Each end of a robot's tubular forearm needs an end piece that lets the next part plug in. The same piece should serve both ends, so 400 a year.

Take the plugged-in part's shoulder as the datum.
- At the elbow end a Ø58.94 spigot, 30 mm long, is to be bonded in. At the wrist end a Ø58.9 spigot, 8.5 mm long, must come out again for service.
- Both spigots have twelve radial M3 threads 4.5 mm from the datum.
- At the elbow end a cover ring, 66.8 mm inside, 70 mm outside and 9 mm long, lies over the screws.
- The tube is Ø70 outside and starts 11 mm from the datum. It is bored to 65.6 mm for 21 mm, with a Ø3 pin hole 12 mm from its end, which lies midway between two of the spigot's threads round the axis.
- Bending at the elbow end reaches 204 N m.

All its features but the holes are round about one axis, so I turn it from 6061-T6 tube and drill it.

One straight 59 mm bore runs the full 31 mm. It takes the long bonded spigot at one end of the forearm and the short removable one at the other, so one piece does both jobs.

The first 9 mm is stepped down to Ø66.6 to let the cover ring lie flush. The 3.8 mm wall there holds twelve countersunk M3 heads 0.2 mm below the surface. A 2 mm lip at Ø70 then stops against the tube's end.

Behind the lip a Ø65.54 plug, 20 mm long, enters the tube with 0.06 mm on the diameter for adhesive. A 3 mm hole through its wall lines up with the tube's for the pin.

The model, in CadQuery:

```python
"""Forearm collar. The plugged-in part's shoulder, the brief's datum, lies at z = -0.5; the collar runs down from it to z = -31.5."""

import cadquery as cq

BOND = 0.06  # glue line, on the diameter
BREAK = 0.3  # broken edge
LEAD = 0.6  # lead-in chamfer
SEAM_GAP = 0.5  # from z = 0 down to the collar's front
CLEARANCE = {2.5: 2.9, 3: 3.4, 4: 4.5, 5: 5.5, 6: 6.6, 8: 9}
SUNK_HEAD = {3: 6.72, 4: 8.96}  # ISO 10642
SINK = 0.2  # countersunk heads lie this far under the face
NECK_STEP = 1.7  # how deep the neck is stepped down for the cover ring


class Neck:
    """A sleeve over a spigot, held by countersunk screws all round. d is the outside of the link there."""

    def __init__(self, d, bore, length, screw, count, step=NECK_STEP):
        self.d = d
        self.bore = bore
        self.length = length
        self.screw = screw  # thread, length
        self.count = count
        self.step = step

    outside = property(lambda n: n.d - 2 * n.step)
    depth = property(lambda n: SEAM_GAP + n.length)  # from z = 0 to the neck's root
    screw_z = property(lambda n: -SEAM_GAP - n.length / 2)


FORE_NECK = Neck(70, 59, 9, (3, 8), 12)
TUBE_WALL, TUBE_CLEAN_UP, LAP_WALL = 2.5, 0.3, 3  # the ends are bored true
FORE_LAP = 20
COLLAR_LIP = 2
TUBE_PIN = 3
TUBE_PIN_AT = 12


def spread(count, start=0.5):
    return [(k + start) * 360 / count for k in range(count)]


def collar(n, lap):
    """The turned collar: its neck, its lip, and the spigot that is bonded into the tube."""
    lip = -n.depth - COLLAR_LIP
    end = lip - lap
    bore, outside, r = n.bore / 2, n.outside / 2, n.d / 2
    seat = r - (TUBE_WALL - TUBE_CLEAN_UP) - BOND / 2
    inside = r - (TUBE_WALL + LAP_WALL)
    return (
        cq.Workplane("XZ")
        .polyline([
            (bore, -SEAM_GAP - LEAD),
            (bore + LEAD, -SEAM_GAP),
            (outside - BREAK, -SEAM_GAP),
            (outside, -SEAM_GAP - BREAK),
            (outside, -n.depth),
            (r - BREAK, -n.depth),
            (r, -n.depth - BREAK),
            (r, lip),
            (seat, lip),
            (seat, end + LEAD),
            (seat - LEAD, end),
            (inside + BREAK, end),
            (inside, end + BREAK),
        ])
        .close()
        .revolve(360, (0, 0), (0, 1))
    )


def countersunk(n):
    """The cutter for one countersunk hole of the neck, lying along the x axis."""
    m = n.screw[0]
    depth = (n.outside - n.bore) / 2 + 0.5
    hole, head = CLEARANCE[m] / 2, SUNK_HEAD[m] / 2 + SINK
    return (
        cq.Workplane("XZ", origin=(n.outside / 2, 0, n.screw_z))
        .polyline([(-depth, 0), (-depth, hole), (hole - head, hole), (1, head + 1), (1, 0)])
        .close()
        .revolve(360, (0, 0), (1, 0))
    )


n = FORE_NECK
lap = FORE_LAP

part = collar(n, lap)

screw_hole = countersunk(n)
for angle in spread(n.count):
    part = part.cut(screw_hole.rotate((0, 0, 0), (0, 0, 1), angle))

tube_pin = (
    cq.Workplane("XZ", origin=(0, -n.d / 2, -n.depth - COLLAR_LIP - TUBE_PIN_AT))
    .circle(TUBE_PIN / 2)
    .extrude(-(TUBE_WALL + LAP_WALL + 0.5))
)

result = part.cut(tube_pin)
```
